The thumb pushes a used tip off a pipette with this button. Travel is 6 mm, ended by the button landing on the cover. The worst push is 60 N, 14 mm in front of the axis.

Heights are from the cover's top edge, distances from the pipette's axis.
- Cover: at the front its top edge runs from 13.6 to 15 mm.
- Two steel rods, 2 mm across, carry the push down. They stand 5.8 mm to each side and 9.5 mm in front. Their upper ends are at −2.6 when the button is up, and bear on a face 1.6 mm across.
- A fixed deck, fitted after the button, has its underside at −1.2 and reaches 11.6 mm forward, over the rods. It should keep the button from coming out.
- Behind the rods stands a fixed tube of 9.2 mm radius, which reaches up to the deck.
- Above the deck a finger rest of 11.7 mm radius turns, up to 13.5.
- A lock pawl 5 mm wide crosses on the centre line. Its top can be as high as −6.2.

It meets ethanol wipes and 121 °C steam. Yearly need: 40,000.

The thumb presses above the cover and the rods stand inside it, under a deck. A thin curved band joins the two through the gap between deck and cover. I mould it in PPS-GF40, for stiffness in that thin band and for steam.

- **Cap:** about 20 mm wide, with its underside 6 mm above the cover, so the cover ends the travel. Its hollow back follows the finger rest with about 0.3 mm of air. A pocket underneath thins the thick plastic. It spans 44°, centred on the front, and its two outer corners leave 1.0 mm of wall at the cap's lower edge. A span of 56° would leave only 0.07 mm there, which would mould ragged or not at all.
- **Band:** 1.2 mm thick at 11.9 mm inner radius, between the deck's 11.6 and the cover's 13.6 mm. It spans 80°, which takes in both rods.
- **Bosses:** bores of 1.98 mm, 4.5 mm deep, grip the rods. Each rod's end bears with 30/2.0 = 15 MPa. The bosses end 0.2 mm under the deck, which holds the button in.
- **Notch:** 6.6 mm wide at its foot and 7.1 mm high. With the button fully down, its top is at −6.0, just above the raised pawl.

The part in build123d (millimetres):

```python
"""Ejector button. Its origin is on the pipette's axis, level with the cap's underside: 6 mm above the cover's top edge when the button is up."""

from build123d import *

LOW = (Align.CENTER, Align.CENTER, Align.MIN)
HANDLE_H = 96.5
FRAME_TOP = 95.3
RING_Z = FRAME_TOP
PAWL_W = 5
EJECT, BAND_R, BAND_T, BAND_ANGLE = 6, 11.9, 1.2, 40
CAP = [(0, -11, 9.5), (1.4, -11.2, 10), (4.6, -10, 9.4), (7.5, -7, 8.4)]  # height, centre, radius
PUSH_D, PUSH_X, PUSH_Y, PUSH_GRIP, BOSS_H = 2, 5.8, -9.5, 4.5, 5.7
PUSH_AT = [(-PUSH_X, PUSH_Y), (PUSH_X, PUSH_Y)]
BOSS_Z = RING_Z - 0.2 - BOSS_H


def half_section(*points):
    """A face in XZ through (radius, height) points, to revolve."""
    return Face(Wire.make_polygon([(r, 0, z) for r, z in points]))


def front(y, z):
    """A plane across y that looks toward the front."""
    return Plane((0, y, z), x_dir=(1, 0, 0), z_dir=(0, -1, 0))


BOSS_TOP = BOSS_Z + BOSS_H - HANDLE_H - EJECT


def band_inside(more=0.0):
    """The cone that the ejector button's back follows."""
    return half_section((0, BOSS_TOP), (BAND_R - 0.07 + more, BOSS_TOP), (BAND_R + 0.1 + more, 9), (0, 9))


def cap_pocket():
    return half_section((14.4, 0), (17.6, 0), (16.6, 2.5), (14.6, 4.3)).rotate(Axis.Z, 248)


foot, outside = BOSS_TOP - BOSS_H, BAND_R + BAND_T
with BuildPart() as button:
    for z, y, r in CAP:
        with BuildSketch(Plane((0, y, z), x_dir=(0, 1, 0), z_dir=(0, 0, 1))):
            Circle(r)
    loft()
    band = half_section((BAND_R, foot), (outside - 0.06, foot), (outside + 0.08, 0), (BAND_R - 0.5, 0), (BAND_R - 0.07, BOSS_TOP))
    revolve(band.rotate(Axis.Z, 270 - BAND_ANGLE), Axis.Z, 2 * BAND_ANGLE)
    revolve(band_inside(), Axis.Z, mode=Mode.SUBTRACT)
    revolve(cap_pocket(), Axis.Z, 44, mode=Mode.SUBTRACT)  # leaves 1 mm of wall at its outer corners
    with BuildSketch(front(-10, foot)):  # clears the lock slider
        Trapezoid(PAWL_W + 1.6, -foot - EJECT, 86, align=(Align.CENTER, Align.MIN))
    extrude(amount=5, mode=Mode.SUBTRACT)
    with Locations(*[(x, y, foot) for x, y in PUSH_AT]):  # bosses for the rods
        Cone(1.74, 1.8, BOSS_H, align=LOW)
        Cylinder(PUSH_D / 2 - 0.01, PUSH_GRIP, align=LOW, mode=Mode.SUBTRACT)

result = button.part
```
